This is the upper end of a robot's spring balancer. It joins the spring barrel to a pivot on the elbow shaft.

Datum: pivot axis and middle of the eye; x along the barrel, z outward along the shaft.
- Shaft: two taper roller bearings 40 × 68 × 19, touching, from z = −17 to 21; inboard a seal 45 × 62 × 8.
- Bearing cap seated at z = 28: 116 mm across, 12 thick, six M6 on a 94 circle.
- Barrel: 152 outside, 128 bore, end face at x = 95, ten M6 threads on a 140 circle.
- Pull along x: 10.1 kN, thousands of times a day.
- For fitting, two M12 screws must push the piston inside the barrel away from this end, with the cap in place. Once the balancer is on, M12 taper plugs replace them and keep dust out of the barrel.
- Dusty hall; 300 a year.

The part turns a round barrel into a cross-bored eye. Sand casting gives that in one piece, and ductile iron takes the repeated pull.

The eye is 56 mm wide and 120 across at its middle. It is bored 68 from the outside for both bearings, then 62 for the seal, which leaves a shoulder for the inner bearing's ring.

A neck 44 mm thick and at least 96 wide runs to a 21.5 mm flange. The flange bears most: three screws, some 39 mm beyond the neck, bend it with 3,030 × 39 / 11,400 = 10 MPa. A 5 mm spigot centres the barrel, and ten M6 screws carry 1 kN each.

The two M12 jacking threads sit at z = 52, 13 mm either side of the middle. An 18 mm screw head there reaches down to z = 43, and the cap ends at 40, so the screws pass above it.

CAD program (FreeCAD, mm):

```python
"""Balancer head."""

import math
import FreeCAD as App
import Part
from FreeCAD import Vector

DRAFT, STOCK, LEAD_IN = 1.5, 4, 1
RIM_ROUND = 9
PITCH = {6: 1}
CLEAR = {6: 6.6}
PLUG = 12
BEARING_OD = 68
SEAL_OD, SEAL_W = 62, 8
EYE_D, EYE_WIDTH, EYE_PCD = 118, 56, 94
BARREL_D = 152
BARREL_WALL = 12
BARREL_FROM = 95
BARREL_PCD = 140
END_T = 18
JACKS = ((13, 52), (-13, 52))
UP = Vector(0, 0, 1)
FRONT = Vector(1, 0, 0)
BACK = Vector(-1, 0, 0)

slope = math.tan(math.radians(DRAFT))


def polar(r, angle):
    return r * math.cos(math.radians(angle)), r * math.sin(math.radians(angle))


def corners(*points):
    """A polygon of (x, y) or (x, y, corner radius)."""
    turns = []
    for a, b, c in zip(points[-1:] + points[:-1], points, points[1:] + points[:1]):
        tip, r = Vector(b[0], b[1], 0), b[2] if len(b) > 2 else 0
        if not r:
            turns.append((tip,))
            continue
        u = (Vector(a[0], a[1], 0) - tip).normalize()
        v = (Vector(c[0], c[1], 0) - tip).normalize()
        half = u.getAngle(v) / 2
        middle = (u + v).normalize()
        turns.append((tip + u * (r / math.tan(half)),
                      tip + middle * (r / math.sin(half) - r),
                      tip + v * (r / math.tan(half))))
    edges = []
    for turn, following in zip(turns, turns[1:] + turns[:1]):
        if len(turn) == 3:
            edges.append(Part.Arc(*turn).toShape())
        edges.append(Part.LineSegment(turn[-1], following[0]).toShape())
    return Part.Wire(edges)


def spun(*points):
    """A body of revolution about Z from (radius, height) or (radius, height, corner radius)."""
    profile = Part.Face(corners(*points))
    profile.rotate(Vector(0, 0, 0), FRONT, 90)
    return profile.revolve(Vector(0, 0, 0), UP, 360)


def arm_outline(z):
    """The arm's outline at height z, drawn in by the draft from the parting at z = 0."""
    inset = abs(z) * slope
    x0, x1 = 10, BARREL_FROM - 8
    spread = (56 - 48) / (x1 - x0)
    y0 = 48 + spread * inset - inset * math.hypot(1, spread)
    y1 = 56 - spread * inset - inset * math.hypot(1, spread)
    x0, x1, r = x0 + inset, x1 - inset, 12 - inset
    return corners((x0, -y0, r), (x1, -y1, r), (x1, y1, r), (x0, y0, r)).translated(Vector(0, 0, z))


# Eye boss
top = EYE_WIDTH / 2 + STOCK
r = EYE_D / 2 + 1
eye_boss = spun((0, -top), (r - slope * top, -top, RIM_ROUND), (r, 0), (r - slope * top, top, RIM_ROUND), (0, top))

# Arm, with draft and round edges
arm = Part.makeLoft([arm_outline(z) for z in (-22, 0, 22)], True, True)
arm = arm.makeFillet(8, [e for e in arm.Edges if abs(abs(e.CenterOfMass.z) - 22) < 0.01])

# Barrel flange, with draft on its back
r = BARREL_D / 2 + 2
back, high = BARREL_FROM - END_T - 3.5, r + 1
flange = Part.Face(Part.makePolygon([
    Vector(back, -r - 6, 0),
    Vector(back + slope * high, -r - 6, high),
    Vector(BARREL_FROM, -r - 6, high),
    Vector(BARREL_FROM, -r - 6, -high),
    Vector(back + slope * high, -r - 6, -high),
    Vector(back, -r - 6, 0),
])).extrude(Vector(0, 2 * (r + 6), 0))
flange = flange.common(Part.makeCylinder(r, 60, Vector(BARREL_FROM - 30, 0, 0), FRONT))

# Spigot with a lead-in
r = (BARREL_D - 2 * BARREL_WALL - 0.2) / 2
spigot = Part.makeCylinder(r, 5 - LEAD_IN, Vector(BARREL_FROM, 0, 0), FRONT)
lead = Part.makeCone(r, r - LEAD_IN, LEAD_IN, Vector(BARREL_FROM + 5 - LEAD_IN, 0, 0), FRONT)

head = eye_boss.multiFuse([arm, flange, spigot, lead]).removeSplitter()

# Eye faces, cleared of the stock
face = EYE_WIDTH / 2
cuts = [
    Part.makeCylinder(EYE_D / 2 + 2, 3 * STOCK, Vector(0, 0, face), UP),
    Part.makeCylinder(EYE_D / 2 + 2, 3 * STOCK, Vector(0, 0, -face), -UP),
]

# Eye bore: two cups and the seal behind them
cup, seal = BEARING_OD / 2, SEAL_OD / 2
bearing_floor = -face + SEAL_W + 3
cuts.append(spun(
    (0, face), (cup + LEAD_IN, face), (cup, face - LEAD_IN), (cup, bearing_floor),
    (seal + LEAD_IN, bearing_floor), (seal, bearing_floor - LEAD_IN),
    (seal, -face + LEAD_IN), (seal + LEAD_IN, -face), (0, -face),
))

# The cap's six screws
tap_drill = (6 - PITCH[6]) / 2
floor = -14 - 3 * PITCH[6]
tapped = spun((0, 0), (3, 0), (3, -14), (tap_drill, -14), (tap_drill, floor),
              (0, floor - tap_drill * math.tan(math.radians(20))))
for k in range(6):
    x, y = polar(EYE_PCD / 2, k * 60)
    cuts.append(tapped.translated(Vector(x, y, face)))

# Barrel screws, spotfaced at the back
for k in range(10):
    y, z = polar(BARREL_PCD / 2, 18 + k * 36)
    cuts.append(Part.makeCylinder(CLEAR[6] / 2, END_T + 4, Vector(BARREL_FROM, y, z), BACK))
    cuts.append(Part.makeCylinder(11.5 / 2, 3 + 2 * STOCK, Vector(BARREL_FROM - END_T, y, z), BACK))

# two jacking screws hold the rod out while the balancer is fitted or taken off
for y, z in JACKS:
    cuts.append(Part.makeCylinder(PLUG / 2, END_T + 13, Vector(BARREL_FROM + 5, y, z), BACK))

result = head.cut(cuts)
Part.show(result)
```
